- Datum: centre of a toy quadcopter's rotor square, at the seam; z up, mm.
- Job: cover the electronics, hold the motors' front ends and carry four bumpers.
- Motors: Ø6 at x, y ±18, faces z 6.3. Ø3 hubs turn from z 7.1; blades pass above z 11.4.
- Lower shell: waist 22, hollow sides R18.6, pods Ø8.8. Sprung loops outside the pods: inner face 4.8 from the motor axis, opening 3.4, bar underside z 1.1.
- Board top z 2.6; 1.4 screws 15.3 out on the diagonals, tips z 5.4.
- Bumpers: seat z 5; plug 4.5 x 1.83, centred 4.8 outward from the motor axis; inward barb z 2; root's sides run 24° to each side of the diagonal, from a point 1.8 inward of the motor axis. Plug pushes outward with 35 N.
- Openings: socket at +y, 7.9 wide, top z 5.3; lever at -x, sweep 2.8, top z 3.7; lamp at -x, y 4, below z 1.8.
- Sensor foam: top z 5.35 at (-2.7, -5.6).
- Yearly: 200,000, unpainted.

Colour without paint, and this many holding features in one cover, point to injection-moulded ABS. Walls are 1 mm, but only about 0.6 mm round the collars' bores. The crown stops at z 10, lower than the blades' lowest edge at z 11.4.

- Each collar is bored 6.1 mm, with four crush ribs on a 5.8 mm circle. Its lip is 0.2 mm above the motor, so the shells can close. A 4 mm hole clears the hub by 0.5 mm.
- Bosses start on the board and clamp it. Their 1.1 mm pilots are 3.3 mm deep and end 0.5 mm past the screw tips.
- The bumper's slot is 1.8 mm across, so the 1.83 mm plug wedges. About 1 mm of wall bounds its outer side and both ends against the 35 N push, which needs a test. A ledge at z 2.2 catches the barb.
- Catches overlap the loops by 0.35 mm, with 0.2 mm of play under the bar.
- The slots run through to the catches, and core ribs open the collar windows, so the mould needs no slides.

CAD program (CadQuery, mm):

```python
"""Upper shell. Here z = 0 is the floor, 9.5 below the brief's datum at the seam."""

import math
import cadquery as cq

PITCH = 36  # between neighbouring motor axes
ARM = PITCH / math.sqrt(2)
SEAM = 9.5  # where the shells meet, above the floor
WALL = 1
DRAFT = 1.5
WAIST = 22
SIDE_R = 18.6  # the four hollow sides
SIDE_AT = WAIST / 2 + SIDE_R
MOTOR_D, MOTOR_L = 6, 14
MOTOR_FOOT = 1.8
MOTOR_FACE = MOTOR_FOOT + MOTOR_L
MOTOR_PLAY = 0.2  # under the collar's lip, so that the shells close on any motor
GRIP_D, GRIP_L, GRIP_LEAD = MOTOR_D - 0.2, 1.5, 0.9  # four pointed ribs crush on each end of the can
CROWN = ((0, 10), (9, 8.4), (14, 7.1), (19, 6), (24, 4.9))  # radius, height above the seam
CROWN_EDGE_R, NECK_R = 2.1, 1.2  # blends along the hollow sides, and from the arms into the pods
POD_R = 4.4
SHOULDER = SEAM + 5
COLLAR_R, COLLAR_TOP, COLLAR_HOLE = 3.65, SEAM + 7.5, 4
COLLAR_BORE, COLLAR_LIP = MOTOR_D + 0.1, MOTOR_FACE + MOTOR_PLAY
COLLAR_RIB_ANGLES = (0, 100, 180, 260)  # between the windows
WINDOW_W, WINDOW_TOP, WINDOW_ANGLES = 1.6, COLLAR_TOP - 0.5, (65, 135, 225, 295)
WINDOW_R = 3.35  # the mould halves meet here, so the rim steps in by 0.3 above each window
BRACKET_W, BRACKET_OUT, BRACKET_FACE = 6.8, 6.8, 3.9  # a full wall round the slot
BRACKET_UNDER = (SEAM + 1.9, SEAM + 3.3)  # its sloping underside, at the pod and at the tip
SLOT_W, SLOT_T, SLOT_R, SLOT_LEAD, SLOT_DRAFT = 4.6, 1.8, 0.5, 0.25, 0.6  # for the guard's plug, drafted alike
LEDGE_Z, LEDGE_W = SHOULDER - 2.8, 1.5  # window in the pod's wall, whose top edge holds the guard's latch
CHEEK_OUT, CHEEK_T, CHEEK_H = 3.7, 1, 1.7  # a full wall thick so that they fill
CATCH_W = 3
CATCH_H = 0.9
CATCH_BARB = 0.35
BOSS_D, PILOT_D, PILOT_L, RIB_T = 3, 1.1, 3.3, 0.9
SEAT_D, SEAT_BORE = 3.4, 1.4  # carries the barometer's foam
TUB_BOTTOM = 1.5
TUB_FLOOR = TUB_BOTTOM + WALL
CUP_BORE = MOTOR_D + 0.2  # clears the can
LOOP_IN = 4.8
SCREW_R = 15.3
GUARD_R = 22
GUARD_ANGLE = 24
GUARD_APEX = -1.8
CELL_T = 7.5
PAD_T, PAD_SQUEEZE = 2, 0.7  # covers the whole pouch, holds it down on the tub's floor and lets it swell by a tenth
PAD_Z = TUB_FLOOR + CELL_T
BOARD_Z = PAD_Z + PAD_T - PAD_SQUEEZE
BOARD_T = 0.8
BOARD_TOP = BOARD_Z + BOARD_T
BARO_AT, BARO_SIZE = (-2.7, -5.6), (2.5, 2, 0.95)
FOAM_T = 2.5
FOAM_SQUEEZE = 0.7
FOAM_Z = BOARD_TOP + BARO_SIZE[2] - FOAM_SQUEEZE
CHARGE_LAMP = (9.2, 4)  # under the board beside the switch: out from the middle, and along that side
PORTS = (  # notches in the canopy: side, place along it, width and top
    (90, 0, 8.4, BOARD_TOP + 3),  # charge socket
    (180, 0, 3.4, BOARD_TOP + 1.4),  # switch
    (180, -CHARGE_LAMP[1], 1.2, BOARD_Z))  # charge lamp


def lean(height, angle=DRAFT):
    """How far a drafted wall moves over that height."""
    return height * math.tan(math.radians(angle))


def turned(shape, angles):
    """One copy at each angle about the z axis."""
    return cq.Workplane().newObject([shape.rotate((0, 0, 0), (0, 0, 1), angle).val() for angle in angles])


def on_arms(shape, radius):
    """One copy on each arm, x pointing outward: rear left, rear right, front right, front left."""
    return turned(shape.translate((radius, 0, 0)), (45, 135, 225, 315))


def level(z):
    return cq.Workplane("XY", origin=(0, 0, z))


def cone(bottom_r, top_r, height):
    return cq.Workplane(obj=cq.Solid.makeCone(bottom_r, top_r, height))


def flared(length, width, height, angle):
    """A rectangle at z = 0 that widens on its way to that height."""
    wider = 2 * lean(abs(height), angle)
    return (cq.Workplane().rect(length, width)
            .workplane(offset=height).rect(length + wider, width + wider)
            .loft())


def hollow_sides(wall):
    """The four drafted cones that take the sides out of the shell above the seam."""
    side = cone(SIDE_R + wall - lean(2), SIDE_R + wall + lean(12), 14)
    return turned(side.translate((SIDE_AT, 0, SEAM - 2)), (0, 90, 180, 270))


def guard_wedge(inset=0.0):
    """The outline of the sector between the guard's straight sides."""
    apex = GUARD_APEX + inset / math.sin(math.radians(GUARD_ANGLE))
    half = (GUARD_R + 1 - apex) * math.tan(math.radians(GUARD_ANGLE))
    return [(apex, 0), (GUARD_R + 1, -half), (GUARD_R + 1, half), (apex, 0)]


def crush_rib(length=GRIP_L):
    """A square-edged crest along z on x = 0, with a lead-in at its top."""
    root = CUP_BORE - GRIP_D
    side = (cq.Workplane("XZ")
            .polyline([(0, 0), (root, 0), (root, length + GRIP_LEAD), (0, length)]).close()
            .extrude(2 * root, both=True))
    return (cq.Workplane()
            .polyline([(0, 0), (root, -root), (root, root)]).close()
            .extrude(length + GRIP_LEAD)
            .intersect(side))


def canopy(wall=0.0):
    """The crowned X of the upper shell; with a wall, the room inside it."""
    crown = [(r, SEAM + h - wall) for r, h in CROWN]
    rim, base = crown[-1][0], SEAM - wall
    dome = (cq.Workplane(cq.Plane(origin=(0, 0, 0), xDir=(1, 1, 0), normal=(1, -1, 0)))
            .moveTo(*crown[0])
            .spline(crown[1:], tangents=[(1, 0), (1, -0.22)], includeCurrent=True)
            .lineTo(rim, base).lineTo(0, base).close()
            .revolve(360, (0, 0, 0), (0, 1, 0))
            .cut(hollow_sides(wall)))
    edges = sorted(dome.faces("%REVOLUTION").edges().vals(), key=lambda e: e.Length())
    return dome.newObject(edges[-4:]).fillet(CROWN_EDGE_R - wall)


def plug_slot():
    """Takes the guard's plug, and lets the mould reach the top of the catch."""
    def section(z, thickness, width, radius):
        return (cq.Sketch().rect(thickness, width).vertices().fillet(radius)
                .moved(cq.Location((BRACKET_FACE + SLOT_T / 2, 0, z))))

    bottom = SEAM + CATCH_H
    less = lean(SHOULDER - bottom, SLOT_DRAFT)
    slot = cq.Workplane().placeSketch(
        section(SHOULDER, SLOT_T, SLOT_W, SLOT_R),
        section(bottom, SLOT_T - 2 * less, SLOT_W - 2 * less, SLOT_R - less)).loft()
    lead_in = cq.Workplane().placeSketch(*[
        section(z, SLOT_T + wider, SLOT_W + 2 * wider, SLOT_R + wider)
        for z, wider in ((SHOULDER - 0.4, -0.02), (SHOULDER, SLOT_LEAD))]).loft()
    return slot.union(lead_in)


def upper_pod():
    """Barrel, collar, guard bracket and catch of one pod, about the motor axis."""
    plan = (cq.Sketch()
            .push([(BRACKET_OUT / 2, 0)]).rect(BRACKET_OUT, BRACKET_W).reset()
            .vertices(">X").fillet(SLOT_R + WALL).reset())
    under = (cq.Workplane("XZ")
             .polyline([(BRACKET_FACE, SEAM), (BRACKET_OUT, SEAM), (BRACKET_OUT, BRACKET_UNDER[1]),
                        (BRACKET_FACE, BRACKET_UNDER[0])]).close()
             .extrude(BRACKET_W, both=True))
    bracket = level(SEAM).placeSketch(plan).extrude(SHOULDER - SEAM, taper=DRAFT).cut(under)

    profile = (cq.Sketch()
               .polygon([(0, SEAM), (POD_R, SEAM), (POD_R - lean(SHOULDER - SEAM), SHOULDER), (COLLAR_R, SHOULDER),
                         (COLLAR_R - lean(COLLAR_TOP - SHOULDER), COLLAR_TOP), (COLLAR_HOLE / 2, COLLAR_TOP),
                         (COLLAR_HOLE / 2, COLLAR_LIP), (0, COLLAR_LIP), (0, SEAM)])
               .vertices(">>X[-4]").fillet(0.25).reset()  # the collar's rim
               .vertices(">>X[-2]").fillet(0.3).reset())  # the shoulder
    pod = (cq.Workplane(cq.Plane(origin=(0, 0, 0), xDir=(-1, 0, 0), normal=(0, 1, 0)))
           .placeSketch(profile)
           .revolve(360, (0, 0, 0), (0, 1, 0))
           .union(bracket))

    cheeks = (cq.Sketch()  # beside the guard's root
              .polygon(guard_wedge(-CHEEK_T - 0.05))
              .polygon(guard_wedge(-0.05), mode="s")
              .push([(CHEEK_OUT / 2, 0)])
              .rect(CHEEK_OUT, BRACKET_W - 2 * lean(SHOULDER - SEAM), mode="i")
              .reset()
              .circle(COLLAR_R - 0.3, mode="s"))
    pod = pod.union(level(SHOULDER).placeSketch(cheeks).extrude(CHEEK_H))

    catch = (cq.Workplane("XZ")  # with its ramp below
             .polyline([(BRACKET_FACE - 0.2, SEAM), (LOOP_IN + 0.15, SEAM), (LOOP_IN + CATCH_BARB, SEAM + 0.4),
                        (LOOP_IN + CATCH_BARB, SEAM + CATCH_H), (BRACKET_FACE - 0.2, SEAM + CATCH_H)]).close()
             .extrude(CATCH_W / 2, both=True))
    pod = pod.union(catch).cut(plug_slot())

    window = (level(SHOULDER)  # outer half of the windows
              .center((POD_R + 1) / 2, 0).rect(POD_R + 1, WINDOW_W)
              .extrude(COLLAR_TOP - SHOULDER)
              .cut(level(SHOULDER).circle(WINDOW_R - 0.04).extrude(COLLAR_TOP - SHOULDER)))
    return pod.cut(turned(window, WINDOW_ANGLES))


def upper_pod_room():
    """The motor's bore, with four grooves that break out of the collar as its windows."""
    groove = (level(SEAM - WALL)
              .center((POD_R + 1) / 2, 0).rect(POD_R + 1, WINDOW_W + 0.1)
              .extrude(WINDOW_TOP - SEAM + WALL, taper=0.6))
    ring = (cq.Workplane("XZ")
            .polyline([(MOTOR_D / 2 - 0.4, SEAM - WALL),
                       (WINDOW_R + lean(SHOULDER - SEAM + WALL, 0.6), SEAM - WALL),
                       (WINDOW_R - lean(WINDOW_TOP - SHOULDER, 0.6), WINDOW_TOP),
                       (MOTOR_D / 2 - 0.4, WINDOW_TOP)]).close()
            .revolve(360, (0, 0, 0), (0, 1, 0)))
    room = (level(SEAM - WALL)  # the way into the arm
            .polyline([(0, 0), (-POD_R, POD_R), (-POD_R, -POD_R)]).close()
            .extrude(SHOULDER - SEAM - 0.4)
            .union(turned(groove, WINDOW_ANGLES))
            .intersect(ring))

    bore_r = COLLAR_BORE / 2 + lean(COLLAR_LIP - SEAM, 0.6)
    bore = (cq.Workplane("XZ")
            .polyline([(0, SEAM - WALL), (bore_r + 0.2, SEAM - WALL), (bore_r + 0.2, SEAM), (bore_r, SEAM + 0.4),
                       (COLLAR_BORE / 2, COLLAR_LIP), (0, COLLAR_LIP)]).close()
            .revolve(360, (0, 0, 0), (0, 1, 0)))
    rib = crush_rib().rotate((0, 0, 0), (1, 0, 0), 180).translate((GRIP_D / 2, 0, COLLAR_LIP))
    # a fifth groove breaks into the slot, and ends as the ledge for the guard's latch
    ledge = level(SEAM - WALL).box(BRACKET_FACE + 0.1, LEDGE_W, LEDGE_Z - SEAM + WALL, centered=(False, True, False))
    return room.union(bore).cut(turned(rib, COLLAR_RIB_ANGLES)).union(ledge)


def upper_outside():
    outside = canopy().union(on_arms(upper_pod(), ARM))
    return (outside.edges("%ELLIPSE")  # where the arms meet the pods
            .filter(lambda e: math.hypot(e.Center().x, e.Center().y) < ARM)
            .fillet(NECK_R))


def upper_room():
    boss = (cone(BOSS_D / 2, BOSS_D / 2 + lean(6, 1), 6)  # screw boss, tied to both walls of the arm
            .union(flared(RIB_T, 2 * BOSS_D, 5, 0.6).translate((0, 0, 0.4)))
            .translate((0, 0, BOARD_TOP)))
    # pilots; they end in the sloping roof, so that the screws' tips stay clear of it
    pilot = (cq.Workplane().circle(PILOT_D / 2).extrude(PILOT_L)
             .union(cone(PILOT_D / 2 + 0.2, PILOT_D / 2, 0.3))
             .translate((0, 0, BOARD_TOP)))
    seat = (cone(SEAT_D / 2, SEAT_D / 2 + lean(5.2, 0.6), 5.2)
            .cut(cone(SEAT_BORE / 2, SEAT_BORE / 2 - lean(5.2, 0.6), 5.2))
            .translate((*BARO_AT, FOAM_Z + FOAM_T)))
    room = (canopy(WALL)
            .union(on_arms(upper_pod_room(), ARM))
            .cut(on_arms(boss, SCREW_R))
            .union(on_arms(pilot, SCREW_R))
            .cut(seat))
    for side, along, width, top in PORTS:
        port = flared(3 * WALL, width, SEAM - WALL - top, 3).translate((WAIST / 2 - WALL / 2, along, top))
        room = room.union(port.rotate((0, 0, 0), (0, 0, 1), side))
    return room


result = upper_outside().cut(upper_room())
```
